This shaft joins the robot's forearm to the roll reducer. Distances run forward from the reducer's output face.

The output has six M5 threads on a circle of 45. Around the shaft, from 0 to 13, sits a crossed roller bearing, 60 × 90 × 13, whose inner ring must be clamped. A lip seal for a 68 shaft follows, from 14 to 21, in a fixed ring that ends at 21. The forearm's face stands at 30, with a 32 bore 4 deep, and takes eight M5 screws, in four pairs at radius 42, and a 5 mm pin at radius 46. To find the roll's zero again, a 4 mm gauge pin drops through forearm and shaft, at radius 48, into a hole in the fixed ring.

Wires run through the middle in a fixed plastic liner. Its tip, 17.25 across, ends at 7 and needs support.

Peak torque is 34 N·m. Forearm, wrist and payload hang on the bearing with about 76 N·m. Outside there is spatter. We build 3,000 a year.

A seal lip has to run on this piece and M5 threads have to hold in an 8 mm flange, so it is turned in C45. Bearing seat, seal face and bore are cut in one chucking, which keeps them true to each other.

The 60 seat starts 0.3 ahead of the reducer's face. The shaft therefore never touches the output directly: its six screws clamp the bearing's inner ring between the two. At the peak each screw carries 34 / 0.0225 / 6 = 0.25 kN. Their heads sink in counterbores, below the forearm's face.

Ahead of the bearing a 68 land carries the seal. A flange 104 across and 8 thick follows, 1 mm clear of the fixed ring, with the forearm's eight threads, its pin and a reamed hole for the gauge pin. A short spigot enters the forearm's 32 bore.

The seal's lip has to slide over the rear edge of the 68 land. A 0.3 chamfer, as on the other edges, takes only 0.6 off the diameter, where a lip seal of this size needs about 4; such an edge can cut the lip or fold it. This edge is therefore a smooth taper from 64 to 68 over a length of 3.5. It ends at 16.5, short of the lip at 19, and leaves a shoulder 2 wide to clamp the bearing's ring.

The bore is 17.5 where it carries the liner's tip and opens to 22 beyond it, so that the wires leave without rubbing on an edge.

The part in CadQuery (millimetres):

```python
"""Roll shaft. z runs forward along its axis; the reducer's output face is at z = 165."""

import math
import cadquery as cq

SLIP = 0.04
CLEAR = {3: 3.4, 4: 4.5, 5: 5.5, 6: 6.6, 8: 9, 10: 11, 16: 18}


def polar(r, angle, at=(0, 0)):
    return at[0] + r * math.cos(math.radians(angle)), at[1] + r * math.sin(math.radians(angle))


def circle_of(count, pcd, first=0, at=(0, 0)):
    return [polar(pcd / 2, first + 360 * k / count, at) for k in range(count)]


ROLL_BEARING = (60, 90, 13)
ROLL_OUTPUT = 165
BEARING_END, NIP = ROLL_OUTPUT + ROLL_BEARING[2], 0.3  # ring and shaft stop this far short of their faces, so that their screws clamp the bearing's rings
ROLL_OUTPUT_SCREWS = circle_of(6, 45)
LINER_D = 18.5
ROLL_ZERO = polar(48, 232)
ROLL_PIN = 4
FORE_FLANGE = 195
FORE_FLANGE_D = 104
FORE_SCREWS = [(s * y, t * z) for s in (-1, 1) for y, z in (polar(42, 26), polar(42, 40)) for t in (-1, 1)]
FORE_DOWEL = (0, 46)
BREAK = 0.3  # chamfer at every outside corner, as a lead-in

RING_END, ROLL_SEAL, ROLL_SCREW_SEAT = BEARING_END + 8, (68, 80, 7), 180
LINER_TO = ROLL_OUTPUT + 7
SEAL_TAPER = (64, 3.5)  # the seal's lip slides up this smooth taper onto its land: small diameter and length

back, front = ROLL_OUTPUT + NIP, FORE_FLANGE + 3
flange_back = RING_END + 1
spigot_d = 32 - SLIP
liner_bore, front_bore = LINER_D - 1, 22

# (diameter, z) corners of the half section
outside = [
    (ROLL_BEARING[0] - 2 * BREAK, back),
    (ROLL_BEARING[0], back + BREAK),
    (ROLL_BEARING[0], BEARING_END),
    (SEAL_TAPER[0], BEARING_END),
    (ROLL_SEAL[0], BEARING_END + SEAL_TAPER[1]),
    (ROLL_SEAL[0], flange_back),
    (FORE_FLANGE_D - 2 * BREAK, flange_back),
    (FORE_FLANGE_D, flange_back + BREAK),
    (FORE_FLANGE_D, FORE_FLANGE - BREAK),
    (FORE_FLANGE_D - 2 * BREAK, FORE_FLANGE),
    (spigot_d, FORE_FLANGE),
    (spigot_d, front - BREAK),
    (spigot_d - 2 * BREAK, front),
]
bore = [
    (front_bore + 2 * BREAK, front),
    (front_bore, front - BREAK),
    (front_bore, LINER_TO + 2),
    (liner_bore + 2 * BREAK, LINER_TO + 2),
    (liner_bore, LINER_TO + 2 - BREAK),
    (liner_bore, back + BREAK),
    (liner_bore + 2 * BREAK, back),
]

shaft = (
    cq.Workplane("XZ")
    .polyline([(d / 2, z) for d, z in outside + bore])
    .close()
    .revolve(360, (0, 0), (0, 1))
)

result = (
    shaft.copyWorkplane(cq.Workplane("XY", origin=(0, 0, FORE_FLANGE)))
    # counterbores and screw holes
    .pushPoints(ROLL_OUTPUT_SCREWS)
    .cboreHole(CLEAR[5], 9.5, FORE_FLANGE - ROLL_SCREW_SEAT)
    # forearm screws and dowel
    .pushPoints(FORE_SCREWS + [FORE_DOWEL])
    .hole(5)
    # zero pin
    .pushPoints([ROLL_ZERO])
    .hole(ROLL_PIN)
)
```
